- We need the outer face of a vacuum oven's door. Staff touch it, so it should stay below 65 °C, and they watch the middle 300 x 300 mm of the chamber through it.
- Datum: door's middle; depth counts from the cabinet's front towards the user, in mm.
- Door pan inside it: 729.5 x 627.5, front edge at depth 56. It has 2.8 pilot holes in its top and bottom edges at x 0 and ±280, depth 42.
- Guard pane behind it: 380 x 372 x 4, on 1 mm tape; 1.41 kg x 9.81 = 14 N.
- Handle at x -330: spindle collar 18 diameter, under a 28 hub whose underside is at depth 61.
- Hinge bushes on the pan's top and bottom: flange 22 diameter, 3 thick, at x 349, depth 44.
- Height available: from 318 below the middle to 320 above.
- 600 a year.

The skin is a tray that slips over the pan from the front. It is laser-cut from 1.5 mm DC01, folded and powder-coated.

At 734 x 632 mm outside, it leaves 0.75 mm a side round the pan, room for both coats and the folds' tolerance. Its face lies 60 mm from the cabinet, 1 mm behind the handle's hub. The edges fold back 28 mm, which leaves 10 mm of sheet behind the screw line. Six 4 mm holes clear 3.5 mm tapping screws, and ears close the corners.

The window is 356 x 348 mm. It exceeds the wanted view by 28 and 24 mm a side, for people who look in at an angle, and still laps 12 mm over the guard pane all round.

A 20 mm hole clears the spindle's collar and disappears under the hub. At the hinges, 24 mm notches open to the rear, so the skin passes the 22 mm bush flanges.

The part in FreeCAD (millimetres):

```python
"""Door skin. Origin: the door's middle, level with the cabinet's front; z is up and y points into the cabinet, so depth 60 is y = -60."""

import FreeCAD as App
import Part
from FreeCAD import Vector

T = 1.5
R = 2 * T  # outside radius of a bend in the main gauge
NOSE = 60
SEAM = 1
DOOR_X = 533  # door's middle, from the cabinet's left side; PIVOT_X counts from there too
DOOR_W = 734
DOOR_H = 632
SKIN_RETURN = 28
WINDOW, WINDOW_R = (356, 348), 16
SKIN_IN = -NOSE + T
SPINDLE_HOLE = 20
SKIN_CLEAR = 4
SKIN_SCREWS, SKIN_SCREW_Y = [(x, s) for s in (-1, 1) for x in (-280, 0, 280)], -42
PIVOT_X = 882
PIVOT_Y = -44
BUSH_NOTCH = 24
HANDLE_X = -330
X, Y, Z = Vector(1, 0, 0), Vector(0, 1, 0), Vector(0, 0, 1)

x, z, edge = DOOR_W / 2, DOOR_H / 2, SKIN_RETURN - NOSE


def windows(size, corner, axis, r):
    """Box with its four edges along the axis rounded."""
    box = Part.makeBox(*size, corner)
    edges = [e for e in box.Edges if abs(e.tangentAt(e.FirstParameter).dot(axis)) > 0.9]
    return box.makeFillet(r, edges)


def block(half, floor, length, r):
    """Box along Z, centred on x and z, with its two long edges at the floor rounded."""
    box = Part.makeBox(2 * half, edge - floor, length, Vector(-half, floor, -length / 2))
    edges = [
        e for e in box.Edges
        if abs(e.CenterOfMass.y - floor) < 0.001 and abs(abs(e.CenterOfMass.x) - half) < 0.001
    ]
    return box.makeFillet(r, edges)


def folded(half, length):
    """Sheet folded along Z into a channel, with its outside faces at -half and half."""
    return block(half, -NOSE, length, R).cut(block(half - T, SKIN_IN, length, R - T))


sides = folded(x, DOOR_H - 2 * R)
ends = folded(z, DOOR_W - 2 * R).rotated(Vector(0, 0, 0), Y, 90)

# ears close the corners
ear_y = R + SEAM - NOSE
ears = [Part.makeBox(T, edge - ear_y, DOOR_H, Vector(ear_x, ear_y, -z)) for ear_x in (-x, x - T)]

skin = sides.multiFuse([ends] + ears).removeSplitter()

cuts = [
    windows((WINDOW[0], 3 * T, WINDOW[1]), Vector(-WINDOW[0] / 2, -NOSE - T, -WINDOW[1] / 2), Y, WINDOW_R),
    Part.makeCylinder(SPINDLE_HOLE / 2, 3 * T, Vector(HANDLE_X, -NOSE - T, 0), Y),  # for the spindle
]
for screw_x, _ in SKIN_SCREWS[:3]:
    cuts.append(Part.makeCylinder(SKIN_CLEAR / 2, 2 * DOOR_H, Vector(screw_x, SKIN_SCREW_Y, -DOOR_H), Z))
cuts.append(
    windows(
        (BUSH_NOTCH, 2 * BUSH_NOTCH, 2 * DOOR_H),
        Vector(PIVOT_X - DOOR_X - BUSH_NOTCH / 2, PIVOT_Y - BUSH_NOTCH / 2, -DOOR_H),
        Z,
        BUSH_NOTCH / 2 - 1,
    )
)

for tool in cuts:
    skin = skin.cut(tool)

result = skin.removeSplitter()
Part.show(result)
```
